Half of a hinged clamp that holds two round flanges face to face on a food valve; this half carries the swing bolt. Origin: valve axis, joint plane. The half lies on the +y side.

Each flange is 94 mm across and 2 thick at the rim, with a 15 degree back down to a neck of 80 mm at most.

The hinge pin is at x 55.5, y 6.5. Two links, 2.5 thick and 11 wide, join it to the other half's pin at y -6.5, with 5 mm rivets of 13 mm grip. The M8 bolt swings about a 5 mm rivet of 17 mm grip at x -58, y 8; its eye is 13 across and 8 thick, and the bolt points to -y.

The nut gets 5 Nm, which pulls up to 3.7 kN. Tightening must wedge the flanges together before the halves meet. Wet floor, daily washing, bare hands. Two clamps a valve make 2,000 a year.

Ring, lug and knuckle would be a lot of milling, so the half is investment cast in 304, drilled in a jig and tumbled to take the edges off for bare hands.

Only the groove's 15 degree flanks touch the flanges. Its floor stays 1.1 mm off their rim and its opening at least 1.5 mm off the neck. The groove is left as cast; the lug stops 3 mm short of the joint between the halves, which leaves travel to take up its scatter.

The ring is 13 mm high and 3.9 mm thick behind the groove. The lug is 17 mm high, with an 8.4 mm fork for the bolt's 8 mm eye. The knuckle is 7.7 mm high and fits between the links. Its hole is 5.4 mm, so it still turns when the rivet swells; the fork's is 5.2 mm.

I estimate that the metal beside the lug is close to yield at 5 Nm. That torque is a limit, to be tested.

The model, in CadQuery:

```python
"""Fork half."""

from math import radians, tan
import cadquery as cq

LOOSE = 0.3
FLANGE_R, FLANGE_T, FLANGE_TAPER = 47, 2, 15
BORE_R = 36
CLAMP_R, CLAMP_BORE_R, CLAMP_GROOVE_R, CLAMP_H, CLAMP_EDGE = 52, 41.5, 48.1, 13, 2  # floor and lips stay clear of rim and neck over the whole take-up
HINGE_GAP, LUG_GAP = 2, 6  # between the halves; tightened, the lugs stay apart even if the groove is cast 0.25 too wide
HINGE_X = 55.5
HINGE_Y = 6.5
KNUCKLE_R = 5.5
LINK_T = 2.5
RIVET_HOLE, PIVOT_HOLE = 5.2, 5.4  # what turns on a rivet stays free when the shank swells
BOLT_X, BOLT_Y, LUG_X, LUG_Y, LUG_H, SLOT_W = -58, 8, -66, 13.5, 17, 8.4
EYE_R = 6.5
FORK_X = BOLT_X + EYE_R + 0.5


def flank(r):
    """A clamp flange's thickness at radius r."""
    return FLANGE_T + (FLANGE_R - r) * tan(radians(FLANGE_TAPER))


def revolved(section):
    """A half section (r, z), revolved about Z."""
    return cq.Workplane("XZ").placeSketch(section).revolve(360, (0, 0, 0), (0, 1, 0))


def clamp_groove():
    """The room inside a clamp: its flanks lie on both flanges."""
    bore, floor, h = CLAMP_BORE_R, CLAMP_GROOVE_R, LUG_H
    section = (
        cq.Sketch()
        .polygon([(0, -h), (bore, -h), (bore, -flank(bore)), (floor, -flank(floor)), (floor, flank(floor)), (bore, flank(bore)), (bore, h), (0, h), (0, -h)])
        .vertices("not (<Y or >Y)")
        .fillet(0.5)
    )
    return revolved(section)


def clamp_half():
    """What both halves share, on the +y side: the grooved ring, the hinge knuckle and the lug."""
    h, crease = CLAMP_H / 2, CLAMP_R - CLAMP_EDGE
    knuckle_h = h - LINK_T - LOOSE / 2
    ring = revolved(
        cq.Sketch()
        .polygon([(CLAMP_BORE_R, -h), (crease, -h), (CLAMP_R, CLAMP_EDGE - h), (CLAMP_R, h - CLAMP_EDGE), (crease, h), (CLAMP_BORE_R, h), (CLAMP_BORE_R, -h)])
        .vertices(">X")
        .fillet(1.5)
    )
    knuckle = (
        cq.Workplane("XY", origin=(0, 0, -knuckle_h))
        .circle(CLAMP_R - 0.3)
        .extrude(2 * knuckle_h)
        .union(
            cq.Workplane("XY", origin=(CLAMP_BORE_R, HINGE_Y, -knuckle_h))
            .slot2D(2 * (HINGE_X - CLAMP_BORE_R + KNUCKLE_R), 2 * KNUCKLE_R)
            .extrude(2 * knuckle_h)
        )
        .edges("|Z")
        .edges(cq.selectors.NearestToPointSelector((CLAMP_R, HINGE_Y + KNUCKLE_R, 0)))
        .fillet(5)
    )
    half = ring.union(knuckle)
    for z in (knuckle_h, -knuckle_h - CLAMP_H):  # room for the links
        half = half.cut(
            cq.Workplane("XY", origin=(HINGE_X, 0, z))
            .slot2D(2 * (HINGE_Y + KNUCKLE_R + LOOSE), 2 * (KNUCKLE_R + LOOSE), 90)
            .extrude(CLAMP_H)
        )
    half = half.intersect(
        cq.Workplane("XY", origin=(0, HINGE_GAP / 2, 0))
        .box(4 * CLAMP_R, 2 * CLAMP_R, 2 * CLAMP_H, centered=(True, False, True))
    )
    half = half.cut(cq.Workplane("XY", origin=(-CLAMP_R / 2, 0, 0)).box(CLAMP_R, LUG_GAP, CLAMP_H))
    lug = (
        cq.Workplane("XY", origin=(LUG_X, LUG_GAP / 2, 0))
        .box(-LUG_X - BORE_R, LUG_Y - LUG_GAP / 2, LUG_H, centered=(False, False, True))
        .edges("|Y")
        .fillet(2.5)
    )
    return half.union(lug).cut(clamp_groove())


half = clamp_half().cut(
    cq.Workplane("XY", origin=(FORK_X - (LUG_H + 1) / 2, 0, 0)).box(LUG_H + 1, 4 * LUG_Y, SLOT_W)
)
half = half.copyWorkplane(cq.Workplane("XY", origin=(HINGE_X, HINGE_Y, LUG_H))).hole(PIVOT_HOLE)
half = half.copyWorkplane(cq.Workplane("XY", origin=(BOLT_X, BOLT_Y, LUG_H))).hole(RIVET_HOLE)

result = half
```
